Design the upper half of a drone's propeller blade, for rotors that turn anticlockwise seen from above. A matching lower shell, designed along with it, will be welded underneath. 80,000 a year.

Each rotor has two blades that swing on 10 mm bolts, 42 mm from the shaft, so that they can fold. Hub and clamp leave 14 mm of height for the finished root, and the washers are 36 mm across. Between hub and clamp, four screw posts beside the shaft leave a radius of 25.7 mm free round each bolt. The bolt runs in a metal spool, shared with the lower shell: a hub of 18 mm, with a 39 x 5 mm flange at mid-height that has four 5 mm holes on a 29 mm circle.

The rotor may reach 800 mm from the shaft. A pair must lift 320 N at 1,730 rpm and 610 N at 2,400, where each blade pulls outward with about 8.3 kN. The maker moulds plastics but can't work carbon fibre. Sun, rain and chemicals are constant.

Glass-filled nylon is flexible for a blade this long, so depth must replace stiffness. The finished blade is a closed box up to 17 mm thick. This half, moulded in PA6-GF30, forms its back, tail and tip.

The tip lies 787.5 mm from the shaft. The chord is widest at 110 mm, 190 mm from the pivot; seen from above, that is 104 mm. Pitch falls from 20 degrees inboard to 6 at the tip, as the air speed rises outward.

The section is thickest at 14% of the chord. A heavy, stiff nose delays flutter, which I still expect near 2,600 rpm in moist nylon, so this must be tested.

The hollow runs from 23 to 490 mm from the pivot, with walls of about 4 mm, and 4.6 at the neck. Along the hollow's rear edge they thin to 2 mm toward its outer end. The neck is a full oval centred on the line of pull.

At the root, a bed and four pegs key into the spool's flange, so the pull reaches the bolt through metal. A rebate with a 0.04 mm seam locates the lower shell for welding. Its rear edge stays ahead of the thin tail.

The model, in CadQuery:

```python
"""CCW blade. The origin lies on the pivot's axis, at the root's mid-height; x runs out to the tip, y toward the leading edge, z up."""

import math
import cadquery as cq

SIDES = (1, -1)  # upper, lower
BLADE_PIVOT = 42
BLADE_ROOT_D = 48
BLADE_ROOT_T = 14
SPOOL_D, SPOOL_HUB, SPOOL_T, SPOOL_PLAY = 39, 18, 5, 0.08  # bonded between blade and shell, it takes the pull, 8.3 kN at 2400 rpm, out of both skins
SPOOL_PEG = 5
SPOOL_PCD = 29
PROP_R = 787.5
BLADE_ROWS = [(12, 19.5, 39, 12.5, 0, 0), (40, 22, 46, 13.5, 2, 0.3), (75, 26, 66, 15.5, 13, 2.5), (125, 32, 94, 17, 20, 5.5), (190, 34, 104, 17, 19, 8.5), (280, 32, 98, 15.5, 15, 12), (380, 28, 86, 13, 12, 16),
              (480, 24, 74, 10.5, 9.5, 20), (580, 19, 60, 7.5, 8, 23), (660, 14, 48, 5.5, 7, 26), (715, 6, 36, 4, 6.5, 28), (PROP_R - BLADE_PIVOT, -6, 18, 2, 6, 29)]
AIRFOIL = [(0, 0), (0.04, 0.62), (0.14, 1), (0.3, 0.87), (0.5, 0.42), (0.75, 0.13), (1, 0)]
HOLLOW, BLADE_WALL, HOLLOW_X = [(0.06, 0), (0.14, 1), (0.3, 0.78), (0.46, 0)], 4, (23, 490)  # the room between blade and shell: share of the chord, and of the room's thickness there
NECK_FOIL, NECK_HOLLOW = [(0, 0), (0.04, 0.55), (0.14, 0.9), (0.3, 1), (0.5, 1), (0.75, 0.86), (1, 0)], [(0.13, 0), (0.3, 0.9), (0.62, 0.9), (0.86, 0)]
NECK_LAND, NECK_WALL, NECK_SHARES = 4, 4.6, (1, 0.85, 0.25)
SHELL_EDGE, SHELL_SEAM = [(55, -40), (75, -30), (125, -26), (190, -30), (660, -16), (660, 40)], 0.04  # the shell's rear edge and end, from the pivot


def tan(a):
    return math.tan(math.radians(a))


def revolved(points):
    """A profile of (radius, z) about the z axis."""
    return cq.Workplane("XZ").polyline(points).close().revolve(360, (0, 0, 0), (0, 1, 0))


def on_blade(row, hand, share, up=0):
    """A point this share of the chord behind the leading edge, and this far over the camber line."""
    x, lead, chord, _, pitch, rise = row
    y, camber = lead - share * chord, 0.04 * chord * min(pitch / 6, 1)
    return cq.Vector(x, hand * y, rise + y * tan(pitch) + camber * (4 * share * (1 - share) - 0.7) + up)


def blade_line(spots):
    return cq.Edge.makeSpline(spots, parameters=list(range(len(spots))))


def blade_section(row, hand, shape, thick, land):
    upper, lower = ([on_blade(row, hand, t, s * (land + (thick / 2 - land) * share)) for t, share in shape] for s in SIDES)
    return cq.Wire.assembleEdges([blade_line(upper), cq.Edge.makeLine(upper[-1], lower[-1]), blade_line(lower[::-1]), cq.Edge.makeLine(lower[0], upper[0])])


def blade_loft(hand, wing, neck, thickness, land):
    """Through all rows, from the neck's section into the wing's; thickness and land depend on the neck's share."""
    sections = []
    for row, share in zip(BLADE_ROWS, [*NECK_SHARES, *[0] * len(BLADE_ROWS)]):
        shape = [[a + share * (b - a) for a, b in zip(*pair)] for pair in zip(wing, neck)]
        sections.append(blade_section(row, hand, shape, thickness(row[3], share), land(share)))
    return cq.Workplane(obj=cq.Solid.makeLoft(sections))


def under_camber(hand, up=0):
    """All that lies under the blade's camber surface, which runs level round the root."""
    def section(row):
        line, out, down = [on_blade(row, hand, t, up) for t, _ in AIRFOIL], cq.Vector(0, hand * 200, 0), cq.Vector(0, 0, -200)
        corners = [line[-1], line[-1] - out, line[-1] - out + down, line[0] + out + down, line[0] + out, line[0]]
        return cq.Wire.assembleEdges([blade_line(line), *(cq.Edge.makeLine(a, b) for a, b in zip(corners, corners[1:]))])

    sections = [section(row) for row in BLADE_ROWS]
    root = cq.Solid.extrudeLinear(cq.Face.makeFromWires(sections[0]), cq.Vector(-99, 0, 0))
    return cq.Workplane(obj=cq.Solid.makeLoft(sections)).union(cq.Workplane(obj=root))


def spool(play, half):
    """A hub with a flange round its middle; pegs of blade and shell key into the flange's holes."""
    hub, rim, face = (size / 2 + play for size in (SPOOL_HUB, SPOOL_D, SPOOL_T))
    upper = [(rim - face * tan(2), face), (hub, face), (hub - (half - face) * tan(0.6), half), (0, half)]
    body = (
        revolved([*((r, -z) for r, z in reversed(upper)), (rim, 0), *upper])
        .edges("%CIRCLE")
        .filter(lambda e: abs(abs(e.Center().z) - face) < 1e-3)
        .fillet(1)
    )
    waist = SPOOL_PEG / 2 - play
    end = waist + half * tan(2)
    peg = revolved([(0, -half), (end, -half), (waist, 0), (end, half), (0, half)]).val()
    pegs = cq.Workplane("XY").polarArray(SPOOL_PCD / 2, 45, 360, 4).eachpoint(lambda loc: peg.moved(loc), True)
    return body.cut(pegs)


def hollow(hand):
    """The hollow along the span, which begins in a round nose."""
    first, last = HOLLOW_X
    span = blade_loft(hand, HOLLOW, NECK_HOLLOW, lambda thick, share: max(thick - 2 * (BLADE_WALL + share * (NECK_WALL - BLADE_WALL)), 2), lambda share: 1)
    plan = [(first, -12), (first + 60, -50), (last, -50), (last, 50), (first + 60, 50), (first, 12)]
    nose = cq.Workplane("XY").workplane(offset=-100).polyline(plan).close().extrude(200).edges("|Z and <X").fillet(8)
    return span.intersect(nose)


def shell_room(hand, play):
    """Under the camber surface: the root, and the front of the blade."""
    plan = [(-40, hand * 40), (-40, -hand * 40), *((x + play, hand * (y - play)) for x, y in SHELL_EDGE)]
    return under_camber(hand, play).intersect(cq.Workplane("XY").workplane(offset=-40).polyline(plan).close().extrude(120))


def whole_blade(hand):
    r, half = BLADE_ROOT_D / 2, BLADE_ROOT_T / 2
    root = revolved([(0, -half), (SPOOL_D / 2 - 1, -half), (r - 0.1, 1.4 - half), (r, 0), (r - 0.1, half - 1.4), (SPOOL_D / 2 - 1, half), (0, half)])
    return (
        blade_loft(hand, AIRFOIL, NECK_FOIL, lambda thick, share: thick, lambda share: max(share * NECK_LAND, 0.45))
        .union(root)
        .cut(hollow(hand))
        .cut(spool(SPOOL_PLAY, half + 1))
    )


hand = 1

result = whole_blade(hand).cut(shell_room(hand, SHELL_SEAM))
```
